The left front castor of a robotic lawn mower hangs from one arm on the wheel's outer side. Design that arm. The datum is the swivel axis at ground level; x points outward and y backward.

- Swivel stem: a steel pin on the axis, with a 10 mm spigot below a 15.5 mm shoulder. The shoulder's underside is at z = 103, and the joint is permanent.
- The bearing housing above begins at z = 108.
- Wheel: 94 mm across and 44 wide, centred on x = 0, with its axle at y = 44, z = 47.
- The axle's end face, 14 mm across, is at x = 33. An M8 screw with a 24 mm washer holds it from outside.
- Upward load at the wheel: 260 N, shocks included.
- Wet grass all season, no upkeep.
- 2,000 a year.

An arm on one side only is bent by the wheel's offset: 260 N × 35 mm = 9.1 N·m. In 4 mm sheet the narrowest part of the leg, about 23 mm wide, then sees 9,100 / (23 × 4² / 6) = 148 MPa, and a little more from the 44 mm trail. Stainless 304 yields at about 205, welds well to the stem and needs no coating.

One laser-cut blank with one bend makes it. The top is a 32 mm wide tab with a 10.2 mm hole for the stem's spigot. It lies at z = 99 to 103, which leaves 5 mm under the bearing housing. The bend has a 5 mm inside radius.

The leg then drops at x = 33, flush with the axle's end, and cranks back 44 mm to the axle. It ends in a round eye of 17 mm radius with an 8.5 mm hole, so the 24 mm washer has metal under its whole rim. Rounded inside corners keep the crank free of notches.

CAD program (CadQuery, mm):

```python
"""Left castor arm."""

import math
import cadquery as cq

CASTOR_R, CASTOR_TRAIL = 47, 44
ARM_T, ARM_W, ARM_X, ARM_Z, ARM_BEND_R, ARM_EYE_R = 4, 32, 33, 99, 5, 17


def arm_leg():
    """The castor arm's leg below its bend, seen from the side."""
    w, top = ARM_W / 2, ARM_Z - ARM_BEND_R
    mid = ARM_X + ARM_T / 2
    leg = (
        cq.Workplane("YZ", origin=(ARM_X, 0, 0))
        .polyline([(-w, top), (-w, 79), (CASTOR_TRAIL - 8, CASTOR_R - 10), (CASTOR_TRAIL + 8, CASTOR_R + 9), (w, 82), (w, top)])
        .close()
        .extrude(ARM_T)
    )
    leg = leg.edges(cq.selectors.NearestToPointSelector((mid, -w, 79))).fillet(24)
    leg = leg.edges(cq.selectors.NearestToPointSelector((mid, w, 82))).fillet(14)
    leg = leg.moveTo(CASTOR_TRAIL, CASTOR_R).circle(ARM_EYE_R).extrude(ARM_T)

    def beside_eye(edge):
        """Whether an edge is a corner between the eye and the leg."""
        c = edge.Center()
        return abs(math.dist((c.y, c.z), (CASTOR_TRAIL, CASTOR_R)) - ARM_EYE_R) < 0.01 and abs(c.z - CASTOR_R) > 0.01

    return (
        leg.edges("|X").filter(beside_eye).fillet(8)
        .moveTo(CASTOR_TRAIL, CASTOR_R).circle(4.25).cutThruAll()
    )


def arm_tab(length):
    """The castor arm's top, from its free end to the bend."""
    return (
        cq.Workplane("XY", origin=(0, 0, ARM_Z))
        .moveTo((length - ARM_W / 2) / 2, 0)
        .rect(length + ARM_W / 2, ARM_W)
        .extrude(ARM_T)
        .edges("|Z and <X").fillet(10)
        .moveTo(0, 0).circle(5.1).cutThruAll()
    )


x, z = ARM_X - ARM_BEND_R, ARM_Z - ARM_BEND_R
bend = (
    cq.Workplane("XY", origin=(x, 0, z))
    .moveTo(ARM_BEND_R + ARM_T / 2, 0)
    .rect(ARM_T, ARM_W)
    .revolve(90, (0, 0, 0), (0, -1, 0))
)

result = arm_tab(x).union(bend).union(arm_leg())
```
